When a robot thumb bends at its knuckle, this link makes the outer phalanx curl with it. With the thumb straight and the knuckle pivot as datum (x toward the thumb's back, z toward its tip, in mm), one end turns on a fixed 2 mm pin at (4, 4.6). The other turns on a 2 mm pin in the outer phalanx at (-4.8, 24.8). That phalanx pivots on a third 2 mm pin at (0, 22), which crosses the link's plane. Both end pins sit in slots 3.3 mm wide. The tip presses with 15 N, 22 mm beyond the third pin, and the knuckle bends by 38°. Yearly: 200.

The pins are 22.03 mm apart, which is the link's length between holes. The line between them passes the third pin at only 3.3 mm. That is also the lever, so the link is pulled with 15 x 22 / 3.3 = 100 N.

The same 3.3 mm limits the width. Round each 2.05 mm hole I want an eye of 4.6 mm. A link that wide all along would just touch the third pin, so between the eyes it narrows to 3 mm, which leaves 0.8 mm of air.

Strength isn't the issue: beside a hole, 100 N on 2.55 x 3 mm is 13 MPa. The thickness of 3 mm fills the 3.3 mm slots, so the link stays upright on its pins and has plenty of bearing length.

It is flat, so it is laser-cut from 304 stainless sheet. The holes are reamed, since a cut edge is too rough to turn on a pin, and the link is polished.

The model, in build123d:

```python
"""Thumb coupling rod. A flat link with an eye at each end, along its own x, not the thumb's: the fixed pin's hole is at the origin, and z runs through the thickness."""

import math
from types import SimpleNamespace as Sizes
from build123d import *

EDGE = 0.3  # lead-in on turned and bored edges
RUN = 0.05  # over its nominal size, the hole that a dowel turns or slides in
PIN = 2
PIN_RUN = PIN + RUN
ROD_T = 3
EYE = 2.3
ANCHOR_PIN = (4, 4.6)
CURL_PIN = (-4.8, 2.8)
DRIVE_LINK_L = 9
THUMB_PHALANX_L = 22
HOLES = []  # the hole table: each hole as it is drawn


def drill(places, d, deep, sink=0, pitch=0, reamed=False, blind=False):
    """Holes in the piece being built, each going down its place's z; sink is the diameter of a countersink, and a blind one ends in the drill's point."""
    mouth = [(sink + 0.1, 0.05, 0), (d, (d - sink) / 2)] if sink else [(d, 0, 0)]
    hole = turned([(0, mouth[0][1]), *mouth, (d, -deep, 0), (0, -deep - 0.3 * d * blind)])
    add([hole.moved(place) for place in places], mode=Mode.SUBTRACT)
    HOLES.extend(Sizes(place=place, d=d, deep=deep, sink=sink, pitch=pitch, reamed=reamed, blind=blind) for place in places)


def ream(places, d, deep, blind=False):
    drill(places, d, deep, reamed=True, blind=blind)


def chamfered(steps):
    """A turned outline from corners (diameter, z) that run clockwise, as (r, z) with a lead-in on each outside corner; a third figure is that corner's own lead-in."""
    corners, outline = [Vector(s[0] / 2, s[1]) for s in steps], []
    for k, corner in enumerate(corners):
        back, on = (corners[k - 1] - corner).normalized(), (corners[(k + 1) % len(corners)] - corner).normalized()
        lead = steps[k][2] if len(steps[k]) > 2 else EDGE
        square_outside = back.cross(on).Z > 0.99 and corner.X > 0
        outline += [corner + back * lead, corner + on * lead] if square_outside and lead else [corner]
    return [(round(p.X, 4), round(p.Y, 4)) for p in outline]


def half_section(steps):
    with BuildSketch(Plane.XZ) as sketch:
        Polygon(*chamfered(steps)[::-1], align=None)
    return sketch.sketch


def turned(steps):
    with BuildPart() as part:
        revolve(half_section(steps), Axis.Z)
    return part.part


def rod_length(phalanx):
    return math.dist(ANCHOR_PIN, (CURL_PIN[0], CURL_PIN[1] + phalanx))


length = rod_length(THUMB_PHALANX_L)
thick = ROD_T

with BuildPart() as part:
    with BuildSketch():
        if length == DRIVE_LINK_L:
            with Locations((length / 2, 0)):
                SlotCenterToCenter(length, 2 * EYE)
        else:
            Rectangle(length, 3, align=(Align.MIN, Align.CENTER))
            with Locations((0, 0), (length, 0)):
                Circle(EYE)
    extrude(amount=thick)
    ream([Pos(x, 0, thick) for x in (0, length)], PIN_RUN, thick)

result = part.part
```
